Job: close the back of a bionic hand's palm and give it a rounded, finished look.

Datum is the wrist bolt's axis, x toward the fingers, y toward the little finger. The palm's back is flat and reaches x = 96, between y = -47 and y = 33. Two places must stay free for hinged parts: the thumb's notch (x = 24 to 63, y below -25), and the area outside a line from (18, 17) to (51, -6), where the outer two fingers fold. The wrist lugs, 15 mm across round the bolt at y = ±19 to ±27, should be mostly hidden too.

Pilot holes for 2.5 mm screws, 7 mm deep, are at (24, -20), (80, -2) and (84, -22). Two slots of about 8 × 6.5 mm open on the back near (60, -3) and (68, -33). Each holds a loose lock nut that mustn't fall out. The hand gets laid on tables and knocked. Ten a year.

A flat inner face does the main job: it lies across both slots and shuts the nuts in, so they need no clips or glue. The outline follows the palm round thumb and folding fingers, and runs 6 mm past the wrist bolt's axis, which hides most of the lugs.

The outside is a shallow dome with a radius of 230 mm across the hand. It is 4.6 mm deep at the wrist, 6.5 mm in the middle and 5.2 mm toward the knuckles. This depth also hides the screws. Their countersunk heads seat 4 mm above the palm, below the surface, and a 10 mm screw has 6 mm of thread in the palm.

PLA is stiff enough for knocks on a piece that lies flat on its neighbour. It prints flat face down without support, in 0.12 mm layers, because a slope this gentle would show coarse steps.

The model, in CadQuery:

```python
"""Palm cover. The wrist bolt's axis is z = 0, and z points out of the palm: the flat face lies at z = -7.5, and the dome faces -z."""

import math
import cadquery as cq

PLAY = 0.3  # between pieces that move on each other
SCREW_D = 2.5
HEAD_D = 2 * SCREW_D
PALM_LUG_Y = (19, 27)
PALM_T = 15
KNUCKLE_HEIGHT = 15
DIGITS = {"index": (102, -39, -10),  # x, y, heading
          "middle": (102, -11.5, -7)}
WING_START, WING_ANGLE = (18, 27), -35  # the slanted bolt's head and heading
WING_LUG = 6
WING_END = 46
THUMB_AXIS_Y = -33
THUMB_HEAD_X = 16
THUMB_NOTCH = (23.7, 63)
COVER_DOME = [(-8, 4.6), (50, 6.5), (100, 5.2)]  # x, depth of the back covers
COVER_RADIUS, COVER_REAR = 230, -6
PALM_COVER_SCREWS = [(24, -20), (80, -2), (84, -22)]
COVER_SEAT_Z = -11.5
REACH = KNUCKLE_HEIGHT / 2 + 0.2  # from a finger pin to the end of its fork or tongue


def place(x, y, heading):
    return cq.Location(cq.Vector(x, y, 0), cq.Vector(0, 0, 1), heading)


def spot(location, x, y):
    return (location * cq.Location(cq.Vector(x, y, 0))).toTuple()[0][:2]


def root(name, across=0.0):
    """A point of the face on which a digit's first tongue stands."""
    return spot(place(*DIGITS[name]), -REACH - PLAY, across)


def on_wing(along, out):
    return spot(place(*WING_START, WING_ANGLE), along, out)


def hand_dome():
    """The back of the hand."""
    half, sections = 52, []
    fall = COVER_RADIUS - math.sqrt(COVER_RADIUS ** 2 - half ** 2)
    for x, depth in COVER_DOME:
        section = (
            cq.Workplane("YZ", origin=(x, -2, -PALM_T / 2 - depth))
            .moveTo(-half, fall)
            .threePointArc((0, 0), (half, fall))
            .line(0, PALM_T)
            .line(-2 * half, 0)
            .close()
        )
        sections.append(section.val())
    return cq.Workplane(obj=cq.Solid.makeLoft(sections))


HINGE_R = PALM_T / 2
HINGE_FACE = -HINGE_R - 0.4

outline = [
    (COVER_REAR, 22), (COVER_REAR + 4, PALM_LUG_Y[1]),
    on_wing(0, 6.5), on_wing(WING_LUG, 11), on_wing(WING_LUG, HINGE_FACE),
    on_wing(WING_END + PLAY, HINGE_FACE), on_wing(WING_END + PLAY, 4.5), (82, 3),
    root("middle", 9), root("middle", -9), root("index", 9), root("index", -9),
    (76, -47), (THUMB_NOTCH[1], -41),
    (THUMB_NOTCH[1], THUMB_AXIS_Y - HINGE_FACE), (THUMB_NOTCH[0], THUMB_AXIS_Y - HINGE_FACE),
    (THUMB_NOTCH[0], -40.5), (THUMB_HEAD_X, -39.5),
    (COVER_REAR + 4, -PALM_LUG_Y[1]), (COVER_REAR, -22),
]

cover = (
    cq.Workplane("XY", origin=(0, 0, -PALM_T))
    .polyline(outline)
    .close()
    .extrude(PALM_T / 2)
    .intersect(hand_dome())
)

# Clearance holes under the seats, countersunk where the head is, and room for the head above them.
# The seats face -z, so their y runs backwards.
seats = cq.Workplane(cq.Plane(origin=(0, 0, COVER_SEAT_Z), xDir=(1, 0, 0), normal=(0, 0, -1)))
screws = [(x, -y) for x, y in PALM_COVER_SCREWS]
cover = (
    cover.copyWorkplane(seats)
    .pushPoints(screws)
    .cskHole(SCREW_D + 0.3, HEAD_D, 90, depth=PALM_T)
)
cover = (
    cover.copyWorkplane(seats)
    .pushPoints(screws)
    .circle(HEAD_D / 2 + PLAY)
    .cutBlind(5)
)

result = cover
```
